Datum: steering axis x = 0, floor z = 0, truck lowered.

- Closes the top of a pallet truck's tower and ties its two side posts together.
- The posts end at z = 498, span x = 82 to 222 and are 376 mm apart over their outsides. They lean inwards by 18 degrees, and their corners have a 15.8 mm radius. Only their flanges end level at 498: from the bends outwards the ends are square to the lean, and rise to z = 503 at the outsides.
- A battery, 88 × 176 mm, lifts out through the top, centred at x = 152. Its top is at z = 534. An M10 stud passes at x = 82.
- The cap covers the ram's socket, 56 mm in diameter at x = 0, up to z = 529. A screw enters the socket from behind at z = 487 and must stay reachable.
- The tiller swings 90 degrees each way: stay within 68 mm of the centre line up to x = 30.
- The lifting force, 21.5 kN, enters a plate welded inside; the cap takes a share. The plate lies between z = 482 and 520, 0.2 mm inside the nose.
- The tower's front and rear walls end at z = 498, but within 106 mm of the centre line the rear one is cut down to 482 or lower, which lets the nose's skirt in.
- 2,000 a year.

Leaning sides, a crowned top and a nose over the ram can't be folded from one flat sheet without open corners. The cap is drawn in one draw from 3.04 mm DC01, a soft drawing steel that also welds to the posts. Its outer edges have the posts' 15.8 mm radius, which is 12.7 mm inside, four times the sheet.

The top is flat for about 109 mm to each side, so the battery's opening lies wholly on the flat. The opening is 89 × 177 mm, 0.5 mm clear all round. It and the 12 mm stud hole are pierced after drawing, so that they keep their shape.

The nose is rounded to 42 mm and is 66 mm from the centre line at x = 30, so the tiller passes. Its rear edge stops at z = 498, above the socket's screw; beside the socket the skirt reaches down to 484.

How much of the lifting force reaches the cap is uncertain, so it needs an overload test.

CAD program (CadQuery, mm):

```python
"""Top cap."""

from math import cos, radians, tan
import cadquery as cq

T3 = 3.04
T5 = 4.76
FORK_TOP = 80
REAR_X, FRONT_X, TOWER_TOP, SKIRT_Z, NOSE_SKIRT_Z = 82, 222, 534, 498, 484
TOWER_X = (REAR_X + FRONT_X) / 2
POST_Y = 324
POST_LEAN = 18
POST_BEND = 11
EDGE_R, SLOPE = POST_BEND + T5, tan(radians(POST_LEAN))
CAP_PLAN, NOSE_SKIRT_Y = [(-70, 0, 42), (6, 59, 110), (REAR_X, 80, 28)], 105
BATTERY_L = 88
BATTERY_W = 176
BATTERY_R = 3
KNOB_X = 82
KNOB_HOLE = 12


def outline(*corners, wall=0):
    """A sketch through corners (x, y) or (x, y, radius), moved inwards by the wall."""
    wire = cq.Wire.makePolygon([cq.Vector(c[0], c[1]) for c in corners], close=True)
    for x, y, radius in (c for c in corners if len(c) == 3):
        corner = min(wire.Vertices(), key=lambda v: (v.Center() - cq.Vector(x, y)).Length)
        wire = wire.fillet2D(radius, [corner])
    if wall:
        wire = wire.offset2D(-wall, "intersection")[0]
    return cq.Sketch().face(wire)


def about_x(*half, wall=0):
    """An outline that is symmetric about the x axis."""
    return outline(*half, *[(x, -y, *r) for x, y, *r in reversed(half) if y], wall=wall)


def about_y(*half, wall=0):
    """An outline that is symmetric about the y axis."""
    return outline(*half, *[(-x, y, *r) for x, y, *r in reversed(half) if x], wall=wall)


def post_y(z, depth=0):
    """How far out a post is at height z, so deep under its outer face."""
    return POST_Y - (z - FORK_TOP) * SLOPE - depth / cos(radians(POST_LEAN))


def cap_body(wall):
    """The top cap's outer shape, or the room inside it."""
    profile = about_y((post_y(440), 440), (post_y(516), 516), (120, TOWER_TOP, 80), wall=wall)
    plan = about_x(*CAP_PLAN, (REAR_X, 250), (FRONT_X, 250), wall=wall)
    body = (
        cq.Workplane("YZ")
        .placeSketch(profile)
        .extrude(300, both=True)
        .intersect(cq.Workplane("XY").placeSketch(plan).extrude(600))
    )
    # every sharp edge above the open bottom; the lines along x near the top are tangent
    return (
        body.edges("not |Z")
        .filter(lambda e: e.Center().z > 450 and (e.Center().z < 520 or e.BoundingBox().ylen > 0.1))
        .fillet(EDGE_R - wall)
    )


def make_top_cap():
    corner = post_y(SKIRT_Z, EDGE_R)
    rim = about_y(
        (NOSE_SKIRT_Y, NOSE_SKIRT_Z),
        (NOSE_SKIRT_Y, SKIRT_Z),
        (corner, SKIRT_Z),
        (corner + 30, SKIRT_Z + 30 * SLOPE),
        (corner + 30, 600),
    )
    low = NOSE_SKIRT_Z - 1
    trim = [
        (-60, SKIRT_Z),
        (-24, SKIRT_Z),
        (0, low),
        (TOWER_X, low),
        (TOWER_X, SKIRT_Z),
        (250, SKIRT_Z),
        (250, 470),
        (-60, 470),
    ]
    battery = (
        cq.Workplane("XY", origin=(TOWER_X, 0, TOWER_TOP))
        .rect(BATTERY_L + 1, BATTERY_W + 1)
        .extrude(-T3)
        .edges("|Z")
        .fillet(BATTERY_R)
    )
    knob = (
        cq.Workplane("XY", origin=(KNOB_X, 0, SKIRT_Z))
        .circle(KNOB_HOLE / 2)
        .extrude(TOWER_TOP - SKIRT_Z)
    )
    return (
        cap_body(0)
        .intersect(cq.Workplane("YZ").placeSketch(rim).extrude(300, both=True))
        .cut(cap_body(T3))
        .cut(cq.Workplane("XZ").polyline(trim).close().extrude(NOSE_SKIRT_Y, both=True))
        .cut(battery)
        .cut(knob)
    )


result = make_top_cap()
```
